Please design the intermediate shaft of a robot elbow's two-stage spur drive, 60 a year. Places are measured along it from the outer end of the first bearing.

- 0–16 and 70–86 mm: needle bearings without inner rings, for 16 mm journals.
- 19–49 mm: the output wheel, module 2, 78 teeth, at 97 mm centres. Its profile shift is -0.2 at mid-width, and it measures 158.8 mm across the tips and 151.1 mm across the roots. Its flanks slant 1.25°, and its teeth get thinner toward the second bearing.
- 52–67 mm: the driven wheel, 30 mm bore, keyway 8 mm wide.
- 88 mm: a fixed wall. A spring 9.7 mm across and 20 mm long when fitted, with an 8 mm button, pushes from it.

The output mesh must have no play, so the shaft floats 2 mm each way under the spring. Torque is 90 Nm rated and 178 Nm at the peak. The drive runs in oil. We cannot grind teeth.

Centres of 97 mm at module 2 leave 19 teeth for the pinion. Its root, about 35 mm across, is larger than the 30 mm wheel seat, so pinion and shaft can be one piece. I turn it from 16MnCr5, hob it and case-harden it, because needles and teeth both run directly on it.

The teeth thicken toward the second bearing at 1.25° a flank. The spring pushes the shaft the other way and wedges them into the wheel. Beyond the wheel's face they fall away again.

The spring sits in a 10 mm bore, 26 mm deep, in the shaft's end, so it needs no extra length. The driven wheel is shrunk on with 0.045 mm, and a key backs it up.

No torque passes through the 16 mm journals. At the peak, tooth forces bend the first one with about 80 Nm, or 200 MPa. In sharp corners between the journals and their shoulders the stress would triple, to about 600 MPa. So each corner has a 1 mm radius: that brings the peak down to about 420 MPa, which the hardened steel bears, and just clears the bearings at full float. Journals and wheel seat are ground true to the hardened teeth.

The model, in build123d:

```python
"""Elbow pinion shaft. It lies along z, which starts at the outer end of the output wheel's axle; the brief's 0 mm is at z = 30."""

import math
from collections import namedtuple
from dataclasses import dataclass
from build123d import *

EDGE_BREAK = 0.5
PITCH = {3: 0.5, 4: 0.7, 5: 0.8, 6: 1, 8: 1.25, 10: 1.5, 12: 1.75, 16: 2, 20: 2.5}
RACK_MODULE = 3
Motor = namedtuple("Motor", "size length flange spigot pcd screw shaft reach torque stage nose", defaults=[(1, 0), ()])
ELBOW_MOTOR = Motor(96, 190, 10, 80, 100, 6, 24, 28, 3.5, (8, 44), (48, 12))  # IEC 60072 flange 100
TAPER, FLOAT = 1.25, 2  # slow stage: slant of each flank, and the pinion's end float each way
TOPPING, SHALLOW = 0.1, 0.23  # slow stage, in modules: the tips are shortened, and the gaps are cut less deep


@dataclass(frozen=True)
class Drive:
    """One size of drive. Places are measured along the axle, from its outer end."""

    name: str
    motor: Motor
    bore: float
    bearing: tuple  # outer taper roller bearing: bore, outside, width
    seal: tuple
    back_bearing: tuple
    back_seal: tuple
    needle: tuple
    bearing_at: float
    flange: tuple  # diameter, thickness
    stub: float  # the axle where it centres the wheel
    slow: tuple  # module, pinion teeth, wheel teeth, width
    fast: tuple
    web: float
    seat: tuple  # of the intermediate wheel, which is shrunk on: diameter, interference, length, hub
    key: tuple  # DIN 6885 A, in that seat: width, height, length, depth in the shaft
    shank: tuple  # motor pinion: shank diameter, length, cross pin and its distance from the shoulder
    end_bolts: tuple  # size, count, circle
    wheel_bolts: tuple
    wheel_pins: tuple  # dowel, count
    spring: tuple  # wire, outside, active coils, fitted and free length
    joint: float  # face between housing and cover
    back: float  # motor face
    rim: float
    hub: float = 0  # the cover's radius round the bearing
    buffer: tuple = ()  # end stops: distance from the axis, diameter, height, thread
    overhang: float = 0  # of the wheel's rim over the bearing
    seal_gap: float = 2
    shift: float = 0.2

    face = 8
    pilot = property(lambda d: d.seal[0] - 2 * seal_lead(d.seal[0]))
    wheel_at = property(lambda d: d.bearing_at + d.bearing[2] + d.flange[1])
    teeth_at = property(lambda d: d.wheel_at - d.overhang)
    recess = property(lambda d: d.teeth_at - FLOAT - 1)
    fast_at = property(lambda d: d.teeth_at + d.slow[3] + FLOAT + 1)
    hub_end = property(lambda d: d.fast_at + d.seat[2])
    floor = property(lambda d: d.hub_end + FLOAT + 1)
    shaft_end = property(lambda d: d.floor + d.needle[2])
    seal_end = property(lambda d: d.floor + d.back_bearing[2] + d.back_seal[2] + d.seal_gap)
    centres = property(lambda d: d.slow[0] * (d.slow[1] + d.slow[2]) / 2)
    fast_centres = property(lambda d: d.fast[0] * (d.fast[1] + d.fast[2]) / 2)
    room = property(lambda d: math.ceil(d.slow[0] * (d.slow[2] / 2 + 1 - d.shift) + 2))
    fast_room = property(lambda d: math.ceil(d.fast[0] * (d.fast[2] / 2 + 1 - d.shift) + 2))
    ratio = property(lambda d: d.slow[2] / d.slow[1] * d.fast[2] / d.fast[1] * d.motor.stage[0])


def seal_lead(track):
    """DIN 3760: so far under a seal's track, on the radius, begins the cone that opens its lip; the cone is twice as long."""
    return 2.5 if track >= 70 else 2 if track >= 40 else 1.5


DOWEL = (8, 20)
ELBOW = Drive("Elbow", ELBOW_MOTOR, bore=32, bearing=(80, 110, 20), seal=(78, 100, 10), back_bearing=(45, 68, 15), back_seal=(42, 62, 8), needle=(16, 22, 16),
              bearing_at=21, flange=(94, 8), stub=50, slow=(2, 19, 78, 30), fast=(1.25, 23, 81, 15), web=13, seat=(30, 0.045, 15, 0), key=(8, 7, 12, 4), shank=(16, 24, 4, 8),
              end_bolts=(10, 8, 56), wheel_bolts=(8, 8, 66), wheel_pins=(DOWEL, 2), spring=(1.6, 9.7, 7, 20, 25.8),
              joint=52, back=128, rim=17, hub=84, buffer=(97, 20, 15, 6))
BUTTON_H = 8
CORNER = 1  # radius between each journal and its shoulder; at full float it just clears the bearing
WAYS = {"+X": Vector(1, 0, 0), "-X": Vector(-1, 0, 0), "+Y": Vector(0, 1, 0), "-Y": Vector(0, -1, 0), "+Z": Vector(0, 0, 1), "-Z": Vector(0, 0, -1)}


def level(axis, at):
    """The sketch plane across an axis; its own two axes are the other two, in the order x, y, z."""
    return {"X": Plane.YZ.offset(at), "Y": Plane.XZ.offset(-at), "Z": Plane.XY.offset(at)}[axis]


def polar(radius, angle, about=(0, 0)):
    return (about[0] + radius * math.cos(math.radians(angle)), about[1] + radius * math.sin(math.radians(angle)))


def hull(discs, grow=0):
    """The outline drawn taut round discs (u, v, radius), which are listed anticlockwise; one with a negative radius dents it from outside."""
    pairs = list(zip(discs, [*discs[1:], discs[0]]))
    ways = [math.degrees(math.atan2(b[1] - a[1], b[0] - a[0]) - math.acos((a[2] - b[2]) / math.dist(a[:2], b[:2]))) for a, b in pairs]
    with BuildSketch() as outline:
        with BuildLine():
            for k, (a, b) in enumerate(pairs):
                turn = (ways[k] - ways[k - 1]) % math.copysign(360, a[2])
                ThreePointArc(*[polar(a[2] + grow, ways[k] - turn * part, a) for part in (1, 0.5, 0)])
                Line(polar(a[2] + grow, ways[k], a), polar(b[2] + grow, ways[k], b))
        make_face()
    return outline.face()


def shape(corners, radius=0):
    with BuildSketch() as outline:
        with BuildLine():
            Polyline(*corners, close=True)
        make_face()
        if radius:
            fillet(outline.vertices(), radius)
    return outline.face()


def prism(outline, axis, start, end, draft=0, edge=0):
    """An outline drawn out along an axis, with draft toward its end and that end's edge rounded."""
    with BuildPart() as body:
        extrude(outline if outline.normal_at().Z > 0 else -outline, amount=abs(end - start), taper=draft)
        if edge:
            fillet(body.faces().sort_by(Axis.Z)[-1].edges(), edge)
    backward = (end < start) != (axis == "Y")
    return (body.solid().mirror(Plane.XY) if backward else body.solid()).moved(level(axis, start).location)


def pad(*sizes, mode=Mode.ADD, **more):
    add(prism(*sizes, **more), mode=mode)


def pocket(*sizes, **more):
    pad(*sizes, mode=Mode.SUBTRACT, **more)


def revolved(profile, axis="Z", at=(0, 0)):
    """A profile (radius, place along the axis) turned about an axis."""
    with BuildPart() as body:
        revolve(Plane.XZ * (profile if isinstance(profile, Face) else shape(profile)), axis=Axis.Z)
    turn = {"X": Rot(0, 90, 0), "Y": Rot(-90, 0, 0), "Z": Rot(0, 0, 0)}[axis]
    return body.solid().moved(Pos(level(axis, 0).from_local_coords(at)) * turn)


def spin(*sizes, mode=Mode.ADD, **more):
    add(revolved(*sizes, **more), mode=mode)


Turned = namedtuple("Turned", "start outside inside tracks", defaults=[(), ()])


def contour(start, steps, side, tracks=()):
    """The line (radius, z) along turned steps, with each standing edge broken; side is 1 outside and -1 in a bore."""
    line = []
    for k, (d, end) in enumerate(steps):
        r, z = d / 2, steps[k - 1][1] if k else start
        drop, run = (seal_lead(d), 2 * seal_lead(d)) if d in tracks else (side * EDGE_BREAK, EDGE_BREAK)
        line += [(r - drop, z), (r, z + run)] if d and (k == 0 or side * (d - steps[k - 1][0]) > 1.5) else [(r, z)]
        line += [(r, end - run), (r - drop, end)] if d and (k == len(steps) - 1 or side * (d - steps[k + 1][0]) > 1.5) else [(r, end)]
    return list(dict.fromkeys(line))


def turn(piece):
    inside = piece.inside or [(0, piece.outside[-1][1])]
    spin(contour(piece.start, piece.outside, 1, piece.tracks) + contour(piece.start, inside, -1)[::-1])


Holes = namedtuple("Holes", "mouths out d depth kind")


def holes(way, at, spots, d, depth, kind="through"):
    return Holes([level(way[1], at).from_local_coords(spot) for spot in spots], WAYS[way], d, depth, kind)


def pilot(row):
    """Diameter and full depth of the drilled hole under a blind thread or reamed hole."""
    return (round((row.d - PITCH[row.d]) * 20) / 20, row.depth + 3 * PITCH[row.d]) if "tap" in row.kind else (row.d - 0.2, row.depth + 0.5)


def drill(table):
    cutters = []
    for row in table.values() if isinstance(table, dict) else table:
        profile = [(0, 0), (row.d / 2, 0), (row.d / 2, -row.depth), (0, -row.depth)]
        if row.kind in ("tap", "ream"):
            d, depth = pilot(row)
            profile[3:] = [(d / 2, -row.depth), (d / 2, -depth), (0, -depth - d / 2 * math.tan(math.radians(20 if row.kind == "tap" else 31)))]
        if row.kind == "seat":
            profile[1:2] = [(row.d / 2 + EDGE_BREAK, 0), (row.d / 2, -EDGE_BREAK)]
        cutter = revolved(profile)
        cutters += [cutter.moved(Plane(mouth, z_dir=row.out).location) for mouth in row.mouths]
    add(cutters, mode=Mode.SUBTRACT, clean=False)


def tooth_flank(module, teeth, shift, backlash):
    """Radius and half angle of an involute tooth at 20 degrees, from root to tip."""
    pitch, angle = module * teeth / 2, math.radians(20)
    base, root, tip = pitch * math.cos(angle), pitch - module * (1.25 - shift), pitch + module * (1 + shift)
    half = (module * (math.pi / 2 + 2 * shift * math.tan(angle)) - backlash) / (2 * pitch) + math.tan(angle) - angle
    low = max(base, root)
    radii = [root] * (root < base) + [low + (tip - low) * part for part in (0, 0.4, 1)]
    return [(r, math.degrees(half - math.tan(math.acos(min(base / r, 1))) + math.acos(min(base / r, 1)))) for r in radii]


def backlash(module):
    """How much thinner a plain tooth is cut."""
    return 0.03 if module == RACK_MODULE else 0.04 * module


def tip_d(module, teeth, shift=0):
    return module * (teeth + 2 + 2 * shift)


def tooth_gap(module, teeth, shift, thin):
    flank = [polar(r, half) for r, half in tooth_flank(module, teeth, shift, thin)]
    other = [polar(r, 360 / teeth - half) for r, half in tooth_flank(module, teeth, shift, thin)]
    beyond = [tuple(b + (b - a) / 2 for a, b in zip(*side[-2:])) for side in (flank, other)]
    with BuildSketch() as gap:
        with BuildLine():
            ThreePointArc(*flank[-3:])
            Polyline(flank[-1], *beyond, other[-1])
            ThreePointArc(*other[-3:])
            Polyline(*other[-3::-1], *flank[:-2])
        make_face()
    return gap.face()


def cut_teeth(module, teeth, shift, start, end, thin=None):
    """thin: how much thinner the teeth are at the start and at the end."""
    first, last = [tooth_gap(module, teeth, shift, each) for each in thin or [backlash(module)] * 2]
    if thin and thin[0] != thin[1]:
        gap = Solid.make_loft([first.outer_wire().moved(Pos(0, 0, start)), last.outer_wire().moved(Pos(0, 0, end))], ruled=True)
    else:
        gap = prism(first, "Z", start, end)
    add([gap.moved(Rot(0, 0, 360 * k / teeth)) for k in range(teeth)], mode=Mode.SUBTRACT, clean=False)


def key_outline(width, length, middle=0):
    return hull([(0, middle + way * (length - width) / 2, width / 2) for way in (-1, 1)])


def wedge(d, z):
    """How much thicker the pinion's teeth are at z than in the middle of the mesh; the wheel's are thinner by as much."""
    return 2 * (z - d.teeth_at - d.slow[3] / 2) * math.tan(math.radians(TAPER))


def tapered_teeth(d, teeth, sign, end):
    """sign: 1 for the pinion, -1 for the wheel."""
    module, span = d.slow[0], (d.teeth_at, end)
    return (module, teeth, round(sign * d.shift + SHALLOW, 2), *span, [2 * SHALLOW * module * math.tan(math.radians(20)) - sign * wedge(d, z) for z in span])


def pinion_shaft_steps(d):
    return Turned(d.recess - d.needle[2], [(d.needle[0], d.teeth_at), (tip_d(d.slow[0], d.slow[1], d.shift - TOPPING), d.fast_at), (d.seat[0] + d.seat[1], d.hub_end), (d.needle[0], d.shaft_end)])


def relieved_ends(d):
    """Beyond the wheel's face the pinion's teeth fall away again."""
    *form, _, crest, (_, thin) = tapered_teeth(d, d.slow[1], 1, d.fast_at - FLOAT)
    return (*form, crest, d.fast_at, [thin, thin + wedge(d, d.fast_at) - wedge(d, crest)])


def key_place(d):
    """The middle of the keyseat's floor."""
    return Vector(d.seat[0] / 2 - d.key[3], 0, (d.fast_at + d.hub_end) / 2)


def keyseat(d):
    return key_outline(d.key[0], d.key[2], key_place(d).Z)


def spring_bore(d):
    return holes("+Z", d.shaft_end, [(0, 0)], d.spring[1] + 0.3, BUTTON_H + d.spring[3] - FLOAT, "sink")


d = ELBOW

with BuildPart() as part:
    turn(pinion_shaft_steps(d))
    for shoulder in (d.teeth_at, d.hub_end):
        fillet(part.edges().filter_by(GeomType.CIRCLE).filter_by_position(Axis.Z, shoulder - 0.1, shoulder + 0.1).sort_by(SortBy.RADIUS)[0], CORNER)
    drill([spring_bore(d)])
    pocket(keyseat(d), "X", key_place(d).X, d.seat[0])
    cut_teeth(*tapered_teeth(d, d.slow[1], 1, d.fast_at - FLOAT))
    cut_teeth(*relieved_ends(d))

result = part.part
```
